- Holds a roller at the end of a swinging rod. At the top of a machine's travel, a fixed flat track presses on the roller and folds the rod down.
- Datum: the roller's axis. The roller is 36 mm in diameter and 23 mm wide, on an M8 bolt.
- The rod is a 20 mm square tube that ends 38 mm from the axis; the fork is joined to its end.
- Folded, the rod lies parallel to the track, which then runs over fork and rod and may touch only the roller.
- Mast screws pass close to the rod's inner side, so the fork must not stand out beyond it there.
- Track force: about 60 N.
- 600 a year, outdoors and in mortar.

The roller needs support on both sides, and a U of 2 mm S235 sheet gives that in one piece. The arms stand 24 mm apart, which leaves the roller half a millimetre at each end. The outside width of 28 mm is set flush with the rod's inner side, so the excess lies on the outer side, away from the mast's screws.

The web meets the rod's end 38 mm from the axis and is 34 mm tall, for a long weld around the 20 mm tube. That is 17 mm each way, 1 mm less than the roller's radius, so the track touches only the roller. Towards the tip the arms taper to 18 mm.

An 8.2 mm hole in each arm fits the M8 bolt closely. The blank is laser-cut. The arms are long for their gap, so it is formed over a mandrel, then welded to the rod and painted with it.

The part in CadQuery (millimetres):

```python
"""Trip fork."""

import cadquery as cq

BOLT_PIVOT = 8.2  # a close hole for an M8 bolt that serves as an axle
ROD_Y = (322, 872)
TRIP_ROLLER_Y = 284
FORK_GAP = 24
FORK_T = 2

half, web = FORK_GAP / 2 + FORK_T, ROD_Y[0] - TRIP_ROLLER_Y

# The folded sheet: two arms and the web between them
gap = (
    cq.Workplane("XY", origin=(0, -11, 0))
    .box(FORK_GAP, web - FORK_T + 11, 34, centered=(True, False, True))
    .edges("|Z and >Y")
    .fillet(FORK_T)
)
fork = (
    cq.Workplane("XY", origin=(0, -11, 0))
    .box(2 * half, web + 11, 34, centered=(True, False, True))
    .edges("|Z and >Y")
    .fillet(2 * FORK_T)
    .cut(gap)
)

# The arms taper towards the pivot
side = (
    cq.Workplane("YZ")
    .polyline([(-11, -9), (web - 14, -17), (web, -17), (web, 17), (web - 14, 17), (-11, 9)])
    .close()
    .extrude(half, both=True)
    .edges("|X and <Y")
    .fillet(7)
)
pivot = cq.Workplane("YZ").circle(BOLT_PIVOT / 2).extrude(half, both=True)

result = fork.intersect(side).cut(pivot)
```
